Inside a seam probe, this part carries the stylus in front and a magnet behind, and tilts about a gimbal between them. Build 200 a year. Datum: the pivot; minus is toward the stylus.

- Stylus collet: 7 mm bore, 9.5 mm deep, its rear face at –11.
- Pivot: a 2.5 mm pin, pressed in crosswise, in a ring whose window is 8.08 mm wide.
- Centring: a sprung cup in a 17 mm bore presses forward with 24 N. Its flat floor has a 10 mm hole, and lies at +7 when neutral. The stylus tip, at –100, should need 1.5 to 2 N to move.
- Stop: a fixed ring from +35 to +39 with an 11.1 mm hole; tilt at least 3.5°.
- Magnet: 4 x 3 mm, its face near +75.
- Crash: up to 52 N at the stylus tip, with no permanent bend.

The centring force sets the flange. The cup pushes on its rim, so a 15 mm flange gives 24 × 7.5 / 100 = 1.8 N at the tip, and it still passes the 17 mm bore.

The tail is 6 mm thick, which lets it tilt 3.7° before it meets the stop. In a crash the stop pushes back with 52 × 100 / 39 = 133 N. At the flange, 32 mm away, that makes 200 MPa; a 1 mm fillet eases the corner.

The pin's hole is stressed as highly. The body there is 8 mm, as the window allows, and with the hole across it the stress is also about 200 MPa, against 240 MPa yield.

In front, a 6.97 mm stud, 9 mm long, enters the collet up to a shoulder. The magnet is glued in a 2.5 mm deep pocket. The lever is turned from 303: the tail on a tailstock, then the front in a collet.

CAD program (build123d, mm):

```python
"""Probe lever. Its origin is the gimbal's centre; the sprung cup bears on its flange and centres it."""

from build123d import *

LEAD_IN = 0.5
DOWEL_PRESS = 0.02
COLLET_Z = 66
COLLET_L = 23
PIVOT_Z = 100
PIVOT_D = 2.5
LEVER_D, LEVER_STUD, LEVER_FLANGE_D, LEVER_FLANGE_Z, LEVER_TAIL_D, LEVER_ROOT_R, LEVER_END = 8, (7, 9), 15, (105, 107), 6, 1, 175
MAGNET_D = 4
MAGNET_POCKET = 2.5
HIGH = (Align.CENTER, Align.CENTER, Align.MAX)
PX = (1, 0, 0)


def facing(way, *points):
    """Places at the points, each with its z along way: out of a hole's mouth, or toward a screw's head."""
    return [Plane(origin=p, z_dir=way).location for p in points]


def hole(d, depth):
    Cylinder(d / 2, depth, align=HIGH, mode=Mode.SUBTRACT)


def sink(d, bore):
    """A 90 degree countersink."""
    Cone(bore / 2, d / 2, (d - bore) / 2, align=HIGH, mode=Mode.SUBTRACT)


def seat(d, depth):
    """A fitting bore with its lead-in."""
    hole(d, depth)
    sink(d + 2 * LEAD_IN, d)


def drawn(points, plane=Plane.XZ):
    """A sketch through corner points; on the XZ plane they are radius and height of a turned section."""
    with BuildSketch(plane) as sketch:
        with BuildLine():
            Polyline(*points, close=True)
        make_face()
    return sketch.sketch


def rounds(part):
    return part.edges().filter_by(GeomType.CIRCLE)


def rims(part, radius):
    return [e for e in rounds(part) if abs(e.radius - radius) < 0.005 and e.is_closed]


shoulder, stud, r, tail, flange = COLLET_Z + COLLET_L, (LEVER_STUD[0] - 0.03) / 2, LEVER_D / 2, LEVER_TAIL_D / 2, LEVER_FLANGE_D / 2
tip, (low, high) = shoulder - LEVER_STUD[1], LEVER_FLANGE_Z
section = [(0, tip), (stud - 0.5, tip), (stud, tip + 0.5), (stud, shoulder), (r, shoulder), (r, low), (flange, low), (flange, high), (tail, high), (tail, LEVER_END), (0, LEVER_END)]
with BuildPart() as lever:
    revolve(drawn([(x, z - PIVOT_Z) for x, z in section]), Axis.Z)
    fillet(min(rims(lever, tail), key=lambda rim: rim.center().Z), LEVER_ROOT_R)
    with Locations((0, 0, LEVER_END - PIVOT_Z)):
        hole(MAGNET_D + 0.1, MAGNET_POCKET)
    with Locations(*facing(PX, (r, 0, 0))):
        seat(PIVOT_D - DOWEL_PRESS, LEVER_D)

result = lever.part
```
